Each of the five locking bolts in a safe door slides through the wall of a welded bolt frame. When a burglar pries the door, 2 kN can act across one bolt, up to 20 mm outside the middle of that wall. The wall alone would let the bolt tilt and bend the 3 mm flange that drives it. Give the bolt a second bearing inside the frame.

Heights are from the door plate, distances from the inner face of the frame's wall. The bolt is 25 mm thick, with its axis 28 mm up. Thrown, the driving flange comes within 26 mm of the wall. The frame's cover flange has its underside 47 mm up. For locating, the plate has a blind hole, 8 mm wide and 5 mm deep, centred 23.5 mm from the wall. Three of the bearings stand along the frame's wall on the door's opening side, one at its top and one at its bottom; the hinge side has none. The frame is set down over the five bearings and has nothing else to centre it before welding. That makes 4000 pieces a year, in a greased, dry mechanism.

The further the second bearing stands from the wall, the less it carries, so its back goes as far in as the driving flange allows: 25 mm from the wall, with 1 mm to spare. The middles of the two bearings are then 25 mm apart, and the guide takes 2 x 20 / 25 = 1.6 kN. On 25 x 3 mm that is 21 MPa.

A U of 3 mm S235 does it, laser-cut with two bends. Its back has a 25.5 mm hole for the bolt. The legs run to within 0.2 mm of the frame's wall, so the top and bottom guides centre the frame in height. Sideways, the other three stop it only toward the hinges, and nothing stops it toward the opening edge. It must be pushed toward the hinges, against their legs, while it is tacked; it then sits 0.2 mm off centre.

A tab under the back, 7.2 x 3 mm and 4 mm long, drops into the blind hole; its diagonal is 7.8 mm. It sets the place, and welding to the plate does the holding. In a round hole it doesn't set the angle, and with legs 28 mm to either side a turn of 0.4° uses up their 0.2 mm. So a jig must hold the guide square to its wall while it is welded. The guide is 56 mm wide and 44 mm high, which leaves 3 mm under the cover flange.

The part in CadQuery (millimetres):

```python
"""Bolt guide. z = 0 is the door plate; y = 0 is the back's far face, 25 mm from the frame's wall, and y runs toward that wall."""

import cadquery as cq

T = 3
BOLT_D = 25
BOLT_Z = 28
BOLT_HOLE = BOLT_D + 0.5
PLAY = 0.4
BRACKET_W, BRACKET_D, BRACKET_H, TAB_W = 56, 25, 44, 7.2  # the bolts' second guides
FOOT_L = 4


def channel(width, depth, length, t):
    """A centred U of these outside sizes; its back lies on the x axis."""
    outside = (
        cq.Workplane("XY")
        .box(width, depth, length, centered=(True, False, False))
        .edges("|Z and <Y")
        .fillet(2 * t)
    )
    inside = (
        cq.Workplane("XY", origin=(0, t, 0))
        .box(width - 2 * t, depth - t, length, centered=(True, False, False))
        .edges("|Z and <Y")
        .fillet(t)
    )
    return outside.cut(inside)


# The bolt's second bearing; its tab stands in the plate, and its legs help to place the bolt frame
tab = cq.Workplane("XY", origin=(0, 0, -FOOT_L)).box(TAB_W, T, FOOT_L, centered=(True, False, False))
bolt_hole = cq.Workplane("XZ", origin=(0, 0, BOLT_Z)).circle(BOLT_HOLE / 2).extrude(-T)
guide = channel(BRACKET_W, BRACKET_D - PLAY / 2, BRACKET_H, T).union(tab).cut(bolt_hole)

result = guide
```
